Behind the dome of an underwater robot, a camera pans and tilts on two micro servos. This link hangs from the pan servo and carries the tilt servo.

Take the point on the upright pan axis that is level with the tilt axis. The pan servo's horn faces down, 12 mm above that point, and has M2 threads 5 mm fore and aft. The tilt axis runs crosswise, 6 mm ahead. The tilt servo's body is 23.5 long, 8 high and 17 deep; its lugs take M2 screws 28 mm apart, and their mounting face must be 6.5 mm to starboard. The shaft stands 4.5 mm from the body's front end.

Servo and camera weigh under 40 g, and either servo can stall at 0.2 N m. Both axes swing 45 degrees each way in a tight dome. Dry air; 100 a year.

One horizontal face and one upright face have to be joined: a single bend in sheet does it. Aluminium 5052 bends without cracking, and 2 mm is enough to tap for the tilt servo's M2 screws, so no nuts are needed in the dome. At a hundred a year it is laser-cut and bent.

The upper leg lies under the pan horn and has two 2.2 mm holes, 10 mm apart. A stall of 0.2 N m loads each screw with only 20 N. It reaches just 5 mm past the pan axis, to stay small.

The upright leg hangs down to 8 mm below the tilt axis. A window of 23.9 x 8.4 mm lets the servo's body through with 0.2 mm all round, and the lugs lie on the inner face. The body then sits across the pan axis instead of out to one side, which keeps the swing small.

The part is 34.5 mm long, enough to leave metal beyond the lug screws.

The part in FreeCAD (millimetres):

```python
"""Pan yoke. x runs to starboard, y ahead, z up; the point on the pan axis that is level with the tilt axis is (0, 171, 0)."""

import math

import FreeCAD as App
import Part
from FreeCAD import Vector

SIDES = (-1, 1)  # port then starboard, or stern then bow
CLEAR = {2: 2.2, 2.5: 2.7, 3: 3.4, 5: 5.5}  # clearance holes
PAN_Y = 171
TILT_Y = 177
PAN_Z = 16.5
TILT_X = 10.5
SHEET = 2
SERVO_FROM = -4.5
SERVO_TO = 19
SERVO_W = 8
SERVO_LUG_Z = -4
SERVO_HOLES = (-6.75, 21.25)
HORN_Z = 4.5
HORN_HOLE = 5
SERVO_MID, SERVO_L = (SERVO_FROM + SERVO_TO) / 2, SERVO_TO - SERVO_FROM


def bore(d, depth, top):
    """A flat-bottomed hole below the point top."""
    return Part.makeCylinder(d / 2, depth, top, Vector(0, 0, -1))


def angle_section(corner, ends, t, y):
    """A sheet bent once at a radius of its thickness: from the outside corner, its legs run to u = ends[0] and v = ends[1]."""
    (u, v), (end_u, end_v) = corner, ends
    side_u, side_v = (1 if end_u > u else -1), (1 if end_v > v else -1)
    inner_u, inner_v = u + side_u * t, v + side_v * t
    mid_u, mid_v = u + side_u * 2 * t, v + side_v * 2 * t  # centre of the bend

    def bend(radius):
        k = radius * math.sqrt(0.5)
        return Part.Arc(
            Vector(mid_u - side_u * radius, y, mid_v),
            Vector(mid_u - side_u * k, y, mid_v - side_v * k),
            Vector(mid_u, y, mid_v - side_v * radius),
        ).toShape()

    top_leg = Part.makePolygon([Vector(a, y, b) for a, b in ((mid_u, v), (end_u, v), (end_u, inner_v), (mid_u, inner_v))])
    side_leg = Part.makePolygon([Vector(a, y, b) for a, b in ((inner_u, mid_v), (inner_u, end_v), (u, end_v), (u, mid_v))])
    return Part.Face(Part.Wire([bend(2 * t)] + top_leg.Edges + [bend(t)] + side_leg.Edges))


def servo_seat():
    """The window and the two M2 threads for a servo whose shaft stands on the tilt axis."""
    x, depth = TILT_X + SERVO_LUG_Z, -SERVO_LUG_Z
    length, width = SERVO_L + 0.4, SERVO_W + 0.4
    window = Part.makeBox(depth, length, width, Vector(x, TILT_Y - SERVO_MID - length / 2, -width / 2))
    window = window.makeFillet(0.5, [e for e in window.Edges if e.BoundBox.XLength > depth / 2])
    threads = [Part.makeCylinder(1, depth, Vector(x, TILT_Y - along, 0), Vector(1, 0, 0)) for along in SERVO_HOLES]
    return [window] + threads


half = SERVO_L / 2 + 5.5
section = angle_section((TILT_X + SERVO_LUG_Z + SHEET, PAN_Z - HORN_Z), (-5, -8), SHEET, TILT_Y - SERVO_MID - half)
yoke = section.extrude(Vector(0, 2 * half, 0))
yoke = yoke.cut(servo_seat())
yoke = yoke.cut([bore(CLEAR[2], SHEET, Vector(0, PAN_Y + s * HORN_HOLE, PAN_Z - HORN_Z)) for s in SIDES])

result = yoke.removeSplitter()
Part.show(result)
```
